Front case half of a handheld fibre tester; it carries screen, keys and boards and meets the rear shells at its seam. Datum: seam centre; X right, Y up, Z to the user; places X/Y, mm.

- Display 165x102x5.5 (picture 152x91) at −15.5/1, glass Z29.5; bracket seats Z24, screws ±62/±55 from display centre.
- Key board face Z26.5; screws 78/56.5, 108/56.5, 78/−54.5, 108/−54.5, −35.5/−66, 62/−66.
- Key outlines from the keypad drawings.
- Main board face Z18; screws −35/57.5, 21/57.5, 62/57.5, −66/−54, −28/−54, 60/−54.
- Back plate Z0–2; M3 screws ±93/69, ±93/−72, seats Z14; strap-bar tips Ø3.4 at ±109/±85, Z18–22. Straps loop round these bars below Z18.
- Socket mouths Y78, X−17, 5, 27, 41, 58.5, 79.
- Flap pegs Ø3 at Y81.8, Z28; release if forced.
- Speaker Ø15 at −55.5/−64; light bar 7.5x2.2 at 54.5/−64.
- Power-meter bay in the top wall, closed by a blank 40x20x1 at X−69.5, Z18, seat Y77.6; its screws X−85 and −54, Z24.
- TPE bumpers, moulded over the four corners.
- Lock tab of the back plate, 21 wide, crosses the seam at the right wall, Y5.5.
- Flame-retardant; 4,000 yearly.

So many seats in one piece, 4,000 times a year, call for injection moulding. PC-ABS V0 gives toughness and the flame rating.

Walls are 2.5 mm with 1.5° of draft, except in the face's raised field. The strap pockets get 3°, since the mould's halves shut on each other there. Screw bosses are cored, which lessens sink marks on the face. At the foot their walls are still 2.1 to 2.5 mm, or 1.6 mm on the key board's bosses, against the usual 1.5 mm behind a 2.5 mm face, so faint marks may show. The four M3 places take heat-set inserts, because the back plate may come off for repair.

The raised field round screen and keypad is 4.5 mm thick where the inside stays flat behind it. That invites sinks and warping, and would do so most of all in the broad strip left of the screen. That strip is therefore cored 2 mm deep from behind, over X −111 to −101 and Y −45 to 47, which leaves 2.5 mm. The narrow strips round this coring, and those where the display's gasket and the keypad's rim bear, stay thick; look there for sinks on the first mouldings.

The window is 155 x 93.5 mm, bevelled outward by 2.5 mm. Key holes stand 0.3 mm clear of the keys all round.

Sockets for the strap-bar tips are 4.2 mm across at Z18, where the tips are thickest. That leaves about 0.8 mm of play for the different shrinkage of plate and shell.

A tongue 1 mm thick and 2.5 mm high laps the seam between the corners. It hinders dust but is no seal.

Open seats hold the flap pegs under tapered hooks that overlap them by 0.4 mm. A forced peg bends its hook and snaps out.

CAD program (build123d, mm):

```python
"""Front shell."""

import math
from functools import cache
from build123d import *

WALL = 2.5
DRAFT = 1.5
SHUT_OFF = 3  # draft of the edges along which a mould's halves shut on each other
SIDE = 118.5
TOP = 79
BOTTOM = -83
FACE, BEZEL, BROW_Y, BROW_DROP, CHIN_R = 33, 35, 57, 2.5, 10
INSIDE = FACE - WALL
TONGUE_T = 1
TONGUE_H = 2.5
REAR_D = 25.5
EAR_X, EAR_Y, EAR_R, REAR_EAR_Y = 100.5, 90.5, 15, 87.5
POCKET_X, POCKET_Y, POCKET_D = EAR_X + WALL, {"upper": 67.5, "lower": 71}, 18
BAR_X = 109
BAR_Y = 85
BAR_SOCKET = 4.1
LUGS = [(-30, -25), (15, 25), (65, 75), (83, 88)]
LUG_R = 2.7
HINGE_Y = 81.8
HINGE_Z = 28
PEG_L = 3.4
SEAT_D = 3.2
HOOK_W = 1.5
HOOK_OFF = 0.4
HOOK_ROOT = 1.3
HOOK_TIP = 0.6
HOOK_LIP = 0.5
HOOK_Y = 1.3
HOOKS = [(x + way * (HOOK_OFF + HOOK_W / 2), way) for a, b in zip(LUGS, LUGS[1:]) for x, way in ((a[1], 1), (b[0], -1))]
FLAP_X = [(a[1] + b[0]) / 2 for a, b in zip(LUGS, LUGS[1:])]
BLANK_X, BLANK_Y, BLANK_Z, BLANK_L, BLANK_W = -69.5, 77.6, 18, 40, 20
BLANK_SCREWS = [(BLANK_X + dx, 24) for dx in (-15.5, 15.5)]
SCREEN_X, SCREEN_Y, WINDOW_L, WINDOW_H, WINDOW_BEVEL = -15.5, 1, 155, 93.5, 2.5
STRIP_X, STRIP_L, STRIP_H = -106, 10, 92  # coring behind the broad strip left of the screen
PAD_X, PAD_Y, PAD_L, PAD_H, KEY_GAP, ENTER_R, RING_R = 93, 25.3, 38, 47.6, 2.6, 6.4, 18.4
DIGIT_Y, DIGIT_L, DIGIT_H, DIGIT_PITCH = -24.4, 10.9, 9.7, (13.5, 12.3)
ROW_Y, ROW_L, ROW_H, ROW_PITCH = -66, 16, 8.2, 20.5
POWER_X, POWER_D, GUARD_D = 42.5, 11.5, 15
PIPE_X, PIPE_Y, PIPE_W, PIPE_H = 54.5, -64, 2.2, 7.5
SPEAKER_X, SPEAKER_Y, SPEAKER_D, SLOT_PITCH = -55.5, -64, 15, 2.7
KEY_PLAY = 0.3
LOCK_Y = 5.5
LOCK_L = 21
BOARD_T = 1.6
PLATE_T = 2
PANEL_L = 165
PANEL_H = 102
PANEL_T = 5.5
GASKET_GAP = 1
BRACKET_Z = INSIDE - GASKET_GAP - PANEL_T
KEYS_Z = 26.5
MAIN_Z = 18
WELL_Z = 12
PARTS_Z = MAIN_Z - BOARD_T
BOSS_D = 6.2
PILOT_D = 2.3
SMALL_PILOT_D = 1.7
INSERT_D = 4
INSERT_L = 6
BRACKET_SCREWS = [(SCREEN_X + dx, SCREEN_Y + dy) for dx in (-62, 62) for dy in (-55, 55)]
KEY_SCREWS = [(78, 56.5), (108, 56.5), (78, -54.5), (108, -54.5), (-35.5, ROW_Y), (62, ROW_Y)]
MAIN_SCREWS = [(-35, 57.5), (21, 57.5), (62, 57.5), (-66, -54), (-28, -54), (60, -54)]
CASE_SCREWS = [(x, y) for x in (-93, 93) for y in (69, -72)]
PORTS = {"probe": (-17, 14, 13, 13), "network": (5, 16, 13.5, 21), "headset": (27, 6, 5, 13.8),
         "usb 1": (41, 14, 7, 14), "usb 2": (58.5, 14, 7, 14), "supply": (FLAP_X[2], 9, 11, 14)}  # X, width, height, length
MOUTH_Y, BARREL_D, BARREL_H, JACK_D = TOP - 1, 6.6, 6.5, 3.6
RJ45 = [(11.9, 4.9, 11.7), (6.3, 3.3, 4.9), (4.06, 1.6, 3.3)]  # IEC 60603-7, latch down: width, from, to of the opening and its latch slots
STOPPERS = [(PORTS[name][0], PARTS_Z - high, bore) for name, high, bore in (
    ("network", (RJ45[0][1] + RJ45[0][2]) / 2, RJ45[0][0]), ("headset", 2.5, JACK_D), ("supply", BARREL_H, BARREL_D))]


def plane_at(z, way=1):
    return Plane((0, 0, z), x_dir=(1, 0, 0), z_dir=(0, 0, way))


def wall_at(y):
    """A sketch plane at that height, drawn on in X and Z; it faces down."""
    return Plane.XZ.offset(-y)


def corner(x, y):
    return lambda v: abs(v.X - x) + abs(v.Y - y) < 0.01


def cone(d, z0, z1, draft=0.5):
    """A boss: d across at z1, and wider toward its root at z0."""
    high, plane = abs(z1 - z0), plane_at(z0, z1 - z0)
    root = d / 2 + high * math.tan(math.radians(draft))
    return Solid.make_cone(root, d / 2, high, plane) if draft else Solid.make_cylinder(d / 2, high, plane)


def core_pin(d, z0, z1, draft=0.5):
    """A cored hole, d across at its mouth at z0."""
    return cone(d - 2 * abs(z1 - z0) * math.tan(math.radians(draft)), z0, z1, draft)


def rib(length, width, z0, z1, draft=0.5):
    """A rib or a block about the origin, length x width at its root at z0."""
    with BuildPart() as part:
        with BuildSketch(plane_at(z0, z1 - z0)):
            Rectangle(length, width)
        extrude(amount=abs(z1 - z0), taper=draft)
    return part.part


def bosses(places, root, tip, outer=BOSS_D, hole=PILOT_D, floor=0.6):
    """Adds screw bosses to the piece in hand, cored down to so far above the wall."""
    up = math.copysign(1, tip - root)
    with Locations(*places):
        add(cone(outer, root - 0.3 * up, tip))
        add(core_pin(hole, tip, root + floor * up), mode=Mode.SUBTRACT)


def both_sides(shape):
    return [shape, shape.mirror(Plane.YZ)]


def handed(shape, name, side=1):
    """A shape drawn for the upper front right corner, taken to the corner of that name."""
    for plane, turned in ((Plane.XZ, "lower" in name), (Plane.XY, "rear" in name), (Plane.YZ, side < 0)):
        shape = shape.mirror(plane) if turned else shape
    return shape


def ear(name, inset):
    """The hard corner under a bumper."""
    high, deep = (EAR_Y, FACE - 2) if "front" in name else (REAR_EAR_Y, REAR_D - 1)
    x0, x1, y0, y1 = EAR_X + inset, SIDE - inset, 60, high - inset
    with BuildPart() as part:
        with BuildSketch() as plan:
            Polygon((x0, y0), (x1, y0), (x1, y1), (x0, y1), align=None)
            fillet(plan.vertices().filter_by(corner(x1, y1)), EAR_R - inset)
        extrude(amount=deep - inset, taper=DRAFT)
        split(bisect_by=Plane((0, high - 12, deep), z_dir=(0, 1, 2.5)).offset(-inset), keep=Keep.BOTTOM)
    return handed(part.part, name)


@cache
def front_hull(inset=0):
    """The front shell as a solid; with an inset, the room in it."""
    with BuildPart() as hull:
        with BuildSketch(Plane((0, (TOP + BOTTOM) / 2, 0))):
            Rectangle(2 * (SIDE - inset), TOP - BOTTOM - 2 * inset)
        extrude(amount=FACE - inset, taper=DRAFT)
        fillet(hull.edges().group_by(Axis.Z)[-1].sort_by(Axis.Y)[0], CHIN_R - inset)
        with BuildSketch(Plane.YZ):
            with BuildLine():
                brow = TangentArc((BROW_Y, FACE - inset), (TOP + 2, FACE - BROW_DROP - inset), tangent=(1, 0))
                Polyline(brow @ 1, (TOP + 2, BEZEL), (BROW_Y, BEZEL), brow @ 0)
            make_face()
        extrude(amount=SIDE + 1, both=True, mode=Mode.SUBTRACT)
        if not inset:
            chamfer(hull.edges().filter_by(lambda e: abs(e.center().X) > SIDE - 2 and e.center().Z > FACE - CHIN_R / 2), 0.8)
        add(both_sides(ear("upper front", inset)) + both_sides(ear("lower front", inset)))
    return hull.part


@cache
def pocket(name, grow=0, deep=POCKET_D):
    """The room round a strap bar; run deeper, it cores the ear, and grown, it gives the wall round it."""
    x, y = POCKET_X - grow, POCKET_Y[name] - grow
    with BuildPart() as part:
        with BuildSketch(Plane.XY.offset(-1)) as plan:
            Polygon((x, y), (140, y), (140, 110), (x, 110), align=None)
            fillet(plan.vertices().filter_by(corner(x, y)), 10 + grow)
        extrude(amount=deep + 1, taper=SHUT_OFF if deep == POCKET_D else -0.6 if grow else 1)
        if deep == POCKET_D:
            fillet(part.edges().group_by(Axis.Z)[-1].filter_by(lambda e: e.center().X < 135 and e.center().Y < 105), 4)
    return handed(part.part, name)


def pockets(*how):
    return both_sides(pocket("upper", *how)) + both_sides(pocket("lower", *how))


@cache
def right_keys(grow=0):
    """Enter, four arrows, four corner keys and twelve digits."""
    gap = KEY_GAP - 2 * grow
    with BuildSketch() as arrows:
        Circle(RING_R + grow)
        Circle(ENTER_R + KEY_GAP - grow, mode=Mode.SUBTRACT)
        for angle in (45, -45):
            Rectangle(PAD_H, gap, rotation=angle, mode=Mode.SUBTRACT)
        fillet(arrows.vertices(), 1.2 + grow)
    with BuildSketch() as corners:
        Rectangle(PAD_L + 2 * grow, PAD_H + 2 * grow)
        Circle(RING_R + KEY_GAP - grow, mode=Mode.SUBTRACT)
        Rectangle(gap, 2 * PAD_H, mode=Mode.SUBTRACT)
        fillet(corners.vertices(), 0.9 + grow)
    with BuildSketch() as keys:
        with Locations((PAD_X, PAD_Y)):
            add([*arrows.faces(), *corners.faces()])
            Circle(ENTER_R + grow)
        with Locations((PAD_X, DIGIT_Y)), GridLocations(*DIGIT_PITCH, 3, 4):
            RectangleRounded(DIGIT_L + 2 * grow, DIGIT_H + 2 * grow, 1.5 + grow)
    return keys.sketch


@cache
def lower_keys(grow=0):
    """Brightness, keyboard, switch and power."""
    with BuildSketch() as keys:
        with Locations((0, ROW_Y)), GridLocations(ROW_PITCH, 0, 3, 1):
            RectangleRounded(ROW_L + 2 * grow, ROW_H + 2 * grow, 3.5 + grow)
        with Locations((POWER_X, ROW_Y)):
            Circle(POWER_D / 2 + grow)
    return keys.sketch


def bezel():
    """The raised field round screen and keypad, with arched slopes above and below."""
    with BuildPart() as part:
        for z, x, y, arch in ((FACE - 1, 115.8, 54, 11), (BEZEL, 114, 50.5, 0.8)):
            with BuildSketch(Plane((0, SCREEN_Y, z))) as plan:
                with BuildLine():
                    ThreePointArc((x, y), (0, y + arch), (-x, y))
                    Line((-x, y), (-x, -y))
                    ThreePointArc((-x, -y), (0, -y - arch / 2), (x, -y))
                    Line((x, -y), (x, y))
                make_face()
                fillet(plan.vertices(), 3 + 1.5 * (BEZEL - z))
        loft(ruled=True)
    return part.part


def lugs():
    """Hinge lugs with open seats for the flaps' pegs. A tapered hook beside each seat keeps its peg in, and lets go before anything breaks"""
    with BuildPart() as part:
        for x0, x1 in LUGS:
            with BuildSketch(Plane(((x0 + x1) / 2, TOP - 2, HINGE_Z), x_dir=(1, 0, 0), z_dir=(0, 1, 0))):
                Rectangle(x1 - x0, 2 * LUG_R + 0.2)
            extrude(amount=HINGE_Y + LUG_R - TOP + 2, taper=1)
        fillet(part.edges().group_by(Axis.Y)[-1].filter_by(Axis.X), 1)
        for (_, x0), (x1, _) in zip(LUGS, LUGS[1:]):
            with BuildSketch(Plane.YZ.offset((x0 + x1) / 2)), Locations((HINGE_Y, HINGE_Z)):
                Circle(SEAT_D / 2)
                Rectangle(LUG_R, SEAT_D, align=(Align.MIN, Align.CENTER))
            extrude(amount=(x1 - x0) / 2 + PEG_L + 0.3, both=True, mode=Mode.SUBTRACT)
        root, face = TOP - 2 - HINGE_Y, -SEAT_D / 2
        for x, way in HOOKS:
            with Locations((x - way * HOOK_W / 2, HINGE_Y, HINGE_Z - LUG_R)):
                Box(HOOK_W + 1, 4 * LUG_R, LUG_R + 0.5, mode=Mode.SUBTRACT)
            with BuildSketch(Plane.YZ.offset(x)), Locations((HINGE_Y, HINGE_Z)):
                Polygon((root, face - HOOK_ROOT), (HOOK_Y, face - HOOK_TIP), (LUG_R, face - HOOK_TIP + 0.05), (LUG_R, face),
                        (HOOK_Y + 0.3, face + HOOK_LIP), (HOOK_Y, face + HOOK_LIP), (HOOK_Y, face), (root, face), align=None)
            extrude(amount=HOOK_W / 2, both=True)
    return part.part


def tongue(grow=0):
    """Laps the seam from the front shell into the rear ones, between the corners; grown, the rebate for it."""
    inset = WALL - TONGUE_T - grow
    with BuildPart() as part:
        with BuildSketch():
            Rectangle(2 * (EAR_X - WALL + grow), 2 * EAR_Y)
            Rectangle(2 * SIDE, 2 * (BROW_Y + grow))
            with Locations((0, (TOP + BOTTOM) / 2)):
                Rectangle(2 * (SIDE - inset), TOP - BOTTOM - 2 * inset, mode=Mode.INTERSECT)
                Rectangle(2 * (SIDE - WALL - grow), TOP - BOTTOM - 2 * (WALL + grow), mode=Mode.SUBTRACT)
            with Locations((SIDE, LOCK_Y)):
                Rectangle(4 * WALL, LOCK_L + 0.6 - 2 * grow, mode=Mode.SUBTRACT)
        extrude(amount=TONGUE_H + grow, dir=(0, 0, -1), taper=0.6)
    return part.solids()


def plate_outline(grow=0):
    gap = WALL + 0.3 - grow
    with BuildSketch() as plan:
        with Locations((0, (TOP + BOTTOM) / 2)):
            Rectangle(2 * (SIDE - gap), TOP - BOTTOM - 2 * gap)
        with Locations((SIDE - gap, 0)):
            Rectangle(SIDE - POCKET_X - 2 * gap + WALL - 0.2, 2 * (EAR_Y - 1 + grow), align=(Align.MAX, Align.CENTER))
        fillet(plan.vertices().group_by(Axis.X)[-1].filter_by(lambda v: abs(v.Y) > EAR_Y - 2), 8 + grow)
        mirror(about=Plane.YZ)
    return plan.sketch


def top_openings():
    """The ports, and the bay for a power meter."""
    with BuildPart() as part:
        with BuildSketch(wall_at(TOP + 1)):
            for x, wide, high, _ in PORTS.values():
                with Locations((x, PARTS_Z - high / 2)):
                    RectangleRounded(wide + 0.6, high + 0.6, 0.5)
            with Locations((BLANK_X, BLANK_Z - 3)):
                RectangleRounded(BLANK_L - 6, BLANK_W - 10, 2)
            with Locations(*BLANK_SCREWS):
                Circle(SMALL_PILOT_D / 2)
        extrude(amount=9)
        with BuildSketch(wall_at(MOUTH_Y)):  # room for the round plugs' bodies
            for x, z, bore in STOPPERS[1:]:
                with Locations((x, z)):
                    Circle(bore / 2 + 2.7)
        extrude(amount=-2)
        with BuildSketch(wall_at(BLANK_Y)), Locations((BLANK_X, BLANK_Z)):
            RectangleRounded(BLANK_L + 0.4, BLANK_W + 0.4, 2.2)
        extrude(amount=-3)
    return part.solids()


def blank_ribs():  # take the blank's screws
    return [Pos(x, TOP - 4.3) * rib(4.6, 6.4, INSIDE, z - 3) for x, z in BLANK_SCREWS]


with BuildPart() as shell:
    add([front_hull(), bezel(), lugs()])
    with Locations((POWER_X, ROW_Y)):
        add(cone(GUARD_D, FACE - 1, FACE + 1.2, 20))
    with BuildPart(mode=Mode.SUBTRACT) as room:
        add(front_hull(WALL))
        add(pockets(WALL, FACE), mode=Mode.SUBTRACT)
        fillet(room.edges().filter_by(lambda e: e.center().Z > 1), WALL / 2)
        add(blank_ribs(), mode=Mode.SUBTRACT)
        with Locations((ROW_PITCH / 2, ROW_Y)):  # a flat seat for the lower keypad's rim
            add(rib(4 * ROW_PITCH + 2, POWER_D + 5.6, INSIDE - 1, INSIDE))
        with Locations((STRIP_X, SCREEN_Y)):  # cores the raised field to the common wall
            add(rib(STRIP_L, STRIP_H, INSIDE - 1, BEZEL - WALL))
    with BuildPart(mode=Mode.SUBTRACT):  # cores the ears in front of the pockets
        add(front_hull(WALL))
        add(pockets(0, FACE), mode=Mode.INTERSECT)
        with GridLocations(2 * BAR_X, 2 * BAR_Y, 2, 2):
            add(cone(BAR_SOCKET + 2.9, INSIDE, POCKET_D - 1), mode=Mode.SUBTRACT)
    add(pockets(), mode=Mode.SUBTRACT)
    extrude(plate_outline(0.3), amount=PLATE_T, dir=(0, 0, 1), mode=Mode.SUBTRACT)
    add(tongue())
    with GridLocations(2 * BAR_X, 2 * BAR_Y, 2, 2):
        add(cone(BAR_SOCKET, POCKET_D - 2, POCKET_D + 5), mode=Mode.SUBTRACT)

    # Screw bosses, display fence and speaker ring
    bosses(BRACKET_SCREWS, INSIDE, BRACKET_Z, floor=-1.1)
    bosses(MAIN_SCREWS, INSIDE, MAIN_Z)
    bosses(CASE_SCREWS, INSIDE, WELL_Z + PLATE_T, 2 * INSERT_D, INSERT_D - 0.4)
    with Locations(*[(*p, WELL_Z + PLATE_T) for p in CASE_SCREWS]):
        add(cone(INSERT_D, 0, INSERT_L, 0), mode=Mode.SUBTRACT)
    with Locations(*KEY_SCREWS):
        add(cone(4.8, INSIDE + 0.3, KEYS_Z))
        add(cone(SMALL_PILOT_D, KEYS_Z, FACE - 1.1, 0), mode=Mode.SUBTRACT)
    with Locations((SCREEN_X, SCREEN_Y)):
        with GridLocations(0, PANEL_H + 1.9, 1, 2):
            add(rib(14, 1.4, INSIDE + 0.3, BRACKET_Z + 1))
        with GridLocations(PANEL_L + 1.9, 60, 2, 2):
            add(rib(1.4, 14, INSIDE + 0.3, BRACKET_Z + 1))
    with Locations((SPEAKER_X, SPEAKER_Y)):
        add(cone(SPEAKER_D + 2.8, INSIDE + 0.3, INSIDE - 2.5))
        add(cone(SPEAKER_D + 0.3, INSIDE - 2.5, INSIDE, 0), mode=Mode.SUBTRACT)

    # Bevelled window, key holes, light pipe and speaker slots
    for z, grow in ((INSIDE - 0.1, 0), (BEZEL - WINDOW_BEVEL, 0), (BEZEL + 0.1, WINDOW_BEVEL)):
        with BuildSketch(Plane((SCREEN_X, SCREEN_Y, z))):
            RectangleRounded(WINDOW_L + 2 * grow, WINDOW_H + 2 * grow, 1 + grow)
    loft(ruled=True, mode=Mode.SUBTRACT)
    with BuildSketch(Plane.XY.offset(INSIDE - 0.1)):
        add([right_keys(KEY_PLAY), lower_keys(KEY_PLAY)])
        with Locations((PIPE_X, PIPE_Y)):
            SlotOverall(PIPE_H + 0.3, PIPE_W + 0.3, rotation=90)
        with Locations((SPEAKER_X, SPEAKER_Y)), GridLocations(SLOT_PITCH, 0, 5, 1):
            SlotOverall(7.5, 1.3, rotation=90)
    extrude(amount=6, mode=Mode.SUBTRACT)
    add(top_openings(), mode=Mode.SUBTRACT)

result = shell.part
```
